This piece ends the neck of a waiter robot and carries its head. The datum is the neck's axis and the piece's top face.

- Below: a steel neck tube, 40 mm outside and 36 mm inside, to be joined for good.
- Above: the head bracket's 3 mm foot. It is held by four M4 × 8 screws at 52 mm across and 72 mm fore and aft, and located by two 5 mm dowels, 72 mm apart across.
- Face and speaker leads pass up the middle, through a rubber grommet made for a 30 mm hole.
- Load: a head of about 2 kg, and a hand push of 100 N at the head's centre, 96 mm up.
- The screws are driven from above, and nobody should have to hold nuts below.
- Dry indoor use; 150 a year.

The screws need threads in the piece itself, and the tube needs something weldable. Both point to laser-cut S235, 4 mm thick: an M4 thread gets 4 / 0.7 = 5.7 turns.

The push makes 100 × 0.096 = 9.6 N m. If the plate's edge is the pivot and the push comes from the side, the far screws pull at 72 mm: 9.6 / 0.072 = 133 N, or 67 N each. That is light work for M4.

The outline is 92 × 88 mm with 8 mm corners. It leaves 8 mm from screw centre to edge and 10 mm from dowel centre to edge. The dowel holes are reamed to 5 mm for a press fit, and their edges stay 13.5 mm clear of the tube, so the weld bead doesn't reach them. The middle hole is 30 mm, for the grommet.

CAD program (CadQuery, mm):

```python
"""Neck flange. The origin lies on the neck's axis, on the piece's underside; the top face, the brief's datum, is at z = 4."""

import cadquery as cq

PLATE_T = 4
DOWEL_D = 5
NECK_SCREWS, NECK_DOWELS, NECK_BORE = (52, 72), 72, 30


def make_neck_flange():
    plate = (
        cq.Workplane("XY")
        .rect(NECK_DOWELS + 20, NECK_SCREWS[1] + 16)
        .extrude(PLATE_T)
        .edges("|Z")
        .fillet(8)
    )
    top = cq.Workplane("XY", origin=(0, 0, PLATE_T))
    bore = top.circle(NECK_BORE / 2).extrude(-PLATE_T)
    screws = top.rarray(*NECK_SCREWS, 2, 2).circle(4 / 2).extrude(-PLATE_T)
    dowels = top.rarray(NECK_DOWELS, 1, 2, 1).circle(DOWEL_D / 2).extrude(-PLATE_T)
    return plate.cut(bore).cut(screws).cut(dowels)


result = make_neck_flange()
```
